The lower leg of a powered gait trainer is two plates with a sliding bar between them. This is the outer plate of the left leg. Sizes are from the knee axis, down the shank; depths are from the leg's middle plane.

- Its inner face lies 10 mm from the middle plane. A fixed knee plate starts at 25 mm.
- It turns on a 20 mm pin, in a bought bush of 23 mm outside diameter and 10 mm length, with a flange of 30 × 1.5 mm on the outside.
- A 10 mm pin, 23.5 mm behind and 66 mm down, brings half the knee drive's force, up to 1,650 N. Its 15 × 2.5 mm head must not stand out.
- Two M6 screws, 200 and 245 mm down, come in from outside and tie it to the other plate.
- An indexing plunger with a 13.5 mm long M12 thread sits 15 mm behind, 170 mm down.
- A cover is held by M4 screws 20.5 mm ahead, 58 and 105 mm down.
- 100 a year.

The plate carries a bearing seat, a drive pin and threads that must agree with each other, so it is milled from 6061 with all of them cut from the outside in one clamping. Aluminium keeps the swinging leg light.

It is 14 mm thick, which just holds the plunger's whole thread and leaves 1 mm to the knee plate. The bush's flange sits in a recess 1 mm deep and stands 0.5 mm proud, so the flange meets the knee plate first and not the painted face.

The plate is 54 mm wide with a round top, and a lobe at the back carries the drive pin with at least 10 mm of metal round its bore. A recess of 16 × 3 mm hides the pin's head; on the 11 mm that is left, 1,650 N gives 15 MPa. The M6 heads are sunk 7 mm deep, under the surface.

CAD program (CadQuery, mm):

```python
"""Left outer shank plate."""

import cadquery as cq

LEAD_IN = 0.5  # chamfer of the bearing seats
ROD_LEVER = (23.5, -66)
KNEE_BUSH_D = 23
SHANK_W, SHANK_IN, SHANK_OUT, SHANK_END = 54, 10, 24, -262
KNOB_AT = (15, -170)
GUIDES = (-200, -245)
SHANK_SHELL_SCREWS = [(-20.5, -58), (-20.5, -105)]


def shank_plate():
    """The left plate, between y = -SHANK_OUT and -SHANK_IN, with the push rod's lever and the seat of a flanged bush."""
    r, (x, z) = SHANK_W / 2, ROD_LEVER
    middle = -(SHANK_IN + SHANK_OUT) / 2
    mouth = 1 - SHANK_OUT
    reach = KNEE_BUSH_D / 2 + 0.1
    return (
        cq.Workplane("XZ", origin=(0, -SHANK_IN, 0))
        .moveTo(r, 0)
        .threePointArc((0, r), (-r, 0))
        .lineTo(-r, SHANK_END)
        .lineTo(r, SHANK_END)
        .lineTo(r, z - 28)
        .lineTo(x + 17, z - 2)
        .lineTo(r, z + 36)
        .close()
        .extrude(SHANK_OUT - SHANK_IN)
        .edges("|Y and <Z").fillet(8)
        .edges(cq.selectors.NearestToPointSelector((r, middle, z - 28))).fillet(20)
        .edges(cq.selectors.NearestToPointSelector((x + 17, middle, z - 2))).fillet(18)
        .edges(cq.selectors.NearestToPointSelector((r, middle, z + 36))).fillet(30)
        .copyWorkplane(cq.Workplane("XZ", origin=(0, -SHANK_OUT, 0)))
        .pushPoints([(0, 0)])
        .cboreHole(KNEE_BUSH_D, 31, 1)
        .edges(
            cq.selectors.BoxSelector(
                (-reach, mouth - 0.1, -reach), (reach, mouth + 0.1, reach), boundingbox=True
            )
        )
        .chamfer(LEAD_IN)
    )


def make_left_outer_shank_plate():
    guides = [(0, z) for z in GUIDES]
    return (
        shank_plate()
        .copyWorkplane(cq.Workplane("XZ", origin=(0, -SHANK_OUT, 0)))
        .pushPoints([ROD_LEVER]).cboreHole(10, 16, 3)
        .pushPoints([KNOB_AT]).hole(12)
        .pushPoints(guides).cboreHole(6.6, 11, 7)
        .pushPoints(SHANK_SHELL_SCREWS).hole(4)
    )


result = make_left_outer_shank_plate()
```
